Users of a seated gym machine step and brace their feet on this floor panel, which covers the front of a welded steel base. Measure forward from the tower's front face and sideways from the centre line. The base is 869 mm wide and ends at 784 mm, with its front corners cut off by 127 mm. Support comes from side rails outside ±359 mm, a centre rail 75 mm wide, a ledge reaching to 35 mm, a cross rail from 352 to 427 mm and a front rail from 709 mm. M6 threads wait at ±397 mm (60 and 550 mm forward) and on the centre line (40 and 595 mm). A post with a 180 × 75 mm foot stands on the panel, bolted through it by two M10 at ±70 mm, 390 mm forward. A foot may press with 1500 N; shoes are wet at times. 300 a year.

The largest unsupported field is about 322 × 318 mm. For 1500 N under one shoe, the flat-plate formula gives roughly 115 MPa in a 4 mm sheet, which 5052-H32 aluminium carries. The panel weighs about 7 kg; steel of that thickness would weigh 20 kg.

At 300 a year a turret press suits it: it punches the outline and holes and embosses the tread without a dedicated press tool. The lugs rise 1.5 mm, alternate at ±45° for grip in both directions, and stand on a 36 mm grid so that flat metal remains between them.

Lugs are left out around the screws and under the post's foot, which needs a flat seat. The outline stays 3 mm inside the base, so no sheet edge overhangs. Holes are 6.6 mm for the M6 screws and 11 mm for the M10 bolts. A powder coat finishes it.

The part in CadQuery (millimetres):

```python
"""Deck. x = 0 is the centre line, z = 0 the underside; y runs forward from the rear edge, 15 mm in front of the tower's front face.

The constants ending in _Y are negative forward, from a zero 25 mm behind that face.
"""

from math import hypot, sqrt
import cadquery as cq

SIDES = (-1, 1)
WIDE = 75
M6_HOLE = 6.6
M10_HOLE = 11
POST_FLANGE_L, POST_PITCH = 180, 140
RAIL_X = 397
FRONT_Y = -772
CORNER_CUT = 105
DECK_T, DECK_INSET, DECK_REAR_Y = 4, 3, -40
DECK_SIDE_Y, DECK_MIDDLE_Y = (-85, -575), (-65, -620)
LUG_L, LUG_W, LUG_H, LUG_PITCH, LUG_MARGIN = 20, 5.5, 1.5, 36, 24
POST_Y = -415


def pair(middle, pitch):
    return middle - pitch / 2, middle + pitch / 2


DECK_X, DECK_L = RAIL_X + WIDE / 2 - DECK_INSET, DECK_REAR_Y - FRONT_Y + WIDE / 2 - DECK_INSET
DECK_CUT = CORNER_CUT + (WIDE / 2 - DECK_INSET) * (2 - sqrt(2))
DECK_SCREWS = [(s * RAIL_X, DECK_REAR_Y - y) for y in DECK_SIDE_Y for s in SIDES] + [(0, DECK_REAR_Y - y) for y in DECK_MIDDLE_Y]
DECK_BOLTS = [(x, DECK_REAR_Y - POST_Y) for x in pair(0, POST_PITCH)]


def tread():
    """Middle and angle of each lug, clear of the edges, the screws and the post's flange."""
    grid = [(i * LUG_PITCH + LUG_PITCH / 2, j * LUG_PITCH + LUG_PITCH / 2, 45 if (i + j) % 2 else -45)
            for j in range(1, int(DECK_L / LUG_PITCH)) for i in range(-12, 12)]
    return [(x, y, a) for x, y, a in grid
            if abs(x) + y < DECK_X + DECK_L - DECK_CUT - LUG_MARGIN
            and min(hypot(x - u, y - v) for u, v in DECK_SCREWS) > LUG_MARGIN
            and (abs(x) > POST_FLANGE_L / 2 + LUG_L / 2 or abs(y - DECK_BOLTS[0][1]) > WIDE / 2 + LUG_L / 2)]


lug = (
    cq.Workplane("XY")
    .slot2D(LUG_L + 2 * LUG_H, LUG_W + 2 * LUG_H)
    .extrude(LUG_H, taper=45)
)
lugs = cq.Compound.makeCompound(
    [lug.val().moved(cq.Location(cq.Vector(x, y, 0), cq.Vector(0, 0, 1), a)) for x, y, a in tread()]
)

part = (
    cq.Workplane("XY")
    .box(2 * DECK_X, DECK_L, DECK_T, centered=(True, False, False))
    .edges("|Z and >Y")
    .chamfer(DECK_CUT)
    .faces(">Z")
    .workplane(origin=(0, 0, DECK_T))
    .pushPoints(DECK_SCREWS)
    .hole(M6_HOLE)
    .pushPoints(DECK_BOLTS)
    .hole(M10_HOLE)
)

# embossed from below
result = part.union(lugs.moved(cq.Location(cq.Vector(0, 0, DECK_T)))).cut(lugs)
```
